An exoskeleton's leg may swing outward by 25° and no further, and this stop ends the movement inside the hip's ball-screw actuator. At that angle the end face of the ball nut, 24 mm across, stands 18.53 mm from the face of a fixed metal block. The 12 mm screw turns in the space between. The block has two M3 threads, 10 apart and 17 below the screw's axis. Crank arms swing past on both sides, 9.5 mm from the middle plane. The motor can drive the nut against the stop with 5.3 kN. Four are needed a year.

A stop beside the screw would tilt the nut and load its guide, so this one is a sleeve round the screw that meets the nut's end face. Its length of 18.48 leaves 0.05 at the set angle.

The sleeve is 18 wide, which clears the crank arms by 0.5 a side. It reaches 12 below the axis and 9 above. The 13.5 bore keeps it off the turning screw. About 210 mm² meets the nut, so 5.3 kN presses with 25 MPa, which PA12 can bear. It is also softer than metal on the nut's ground face. Repeated blows are still to be tested.

A tongue 3 thick reaches down to the two M3 screws. They only hold the piece in place, because the blow passes straight into the block. Printing suits a few pieces whose length follows from the joint's angle. But a print can stray by 0.2, which is four times the gap and 0.4° of the leg's swing, so the sleeve is printed 0.5 longer at the nut's end and milled to 18.48.

The model, in OpenSCAD:

```openscad
// Roll stop. X runs along the screw towards the block, whose face stands at x = 13; the screw's axis lies at y = 0, z = -38.

$fn = 96;

SWING = [74, 64, 99];  // hip roll
CLEAR = 3.4;  // M3
HALF = 35;
BELLY = -73;
AXIS_Z = BELLY + HALF;
NUT_D = 24;
NUT_L = 22;
CRANK_R = 38;
CRANK_LAG = 130;
LINK_L = 72;
BLOCK_FRONT = 9.5;
TAIL_X = 13;
TAIL_HALF = 9;
STOP_GAP = 0.05;
STOP_BORE = 13.5;
STOP_TONGUE = 3;
STOP_SCREWS = [for (s = [-1, 1]) [s * 5, AXIS_Z - 17]];
eps = 0.01;

function polar(r, angle) = [r * cos(angle), r * sin(angle)];

// Where the nut block's pins stand at that output angle.
function slider_x(angle) =
    let (p = polar(CRANK_R, angle - CRANK_LAG))
    p[0] - sqrt(pow(LINK_L, 2) - pow(p[1] - AXIS_Z, 2));

face = slider_x(SWING[2]) + BLOCK_FRONT + NUT_L + STOP_GAP;
top = AXIS_Z + TAIL_HALF;

module rectangle(a0, a1, b0, b1, r) {
    hull()
        for (a = [a0 + r, a1 - r], b = [b0 + r, b1 - r])
            translate([a, b]) circle(r);
}

module lid_section(half, bottom, top, r) {
    hull() {
        translate([-half, bottom]) square([2 * half, top - r - bottom]);
        for (s = [-1, 1])
            translate([s * (half - r), top - r]) circle(r);
    }
}

// Extrudes a sketch drawn in (y, z).
module along_x(start, end) {
    translate([start, 0, 0])
        rotate([90, 0, 90])
            linear_extrude(end - start) children();
}

difference() {
    union() {
        along_x(face, TAIL_X)
            lid_section(TAIL_HALF, AXIS_Z - NUT_D / 2, top, 2);
        along_x(TAIL_X - STOP_TONGUE, TAIL_X)
            rectangle(-TAIL_HALF, TAIL_HALF, STOP_SCREWS[0][1] - 4, top, 2);
    }
    along_x(face - eps, TAIL_X + eps)
        translate([0, AXIS_Z]) circle(d = STOP_BORE);
    along_x(TAIL_X - STOP_TONGUE - eps, TAIL_X + 0.5)
        for (p = STOP_SCREWS)
            translate(p) circle(d = CLEAR);
}
```
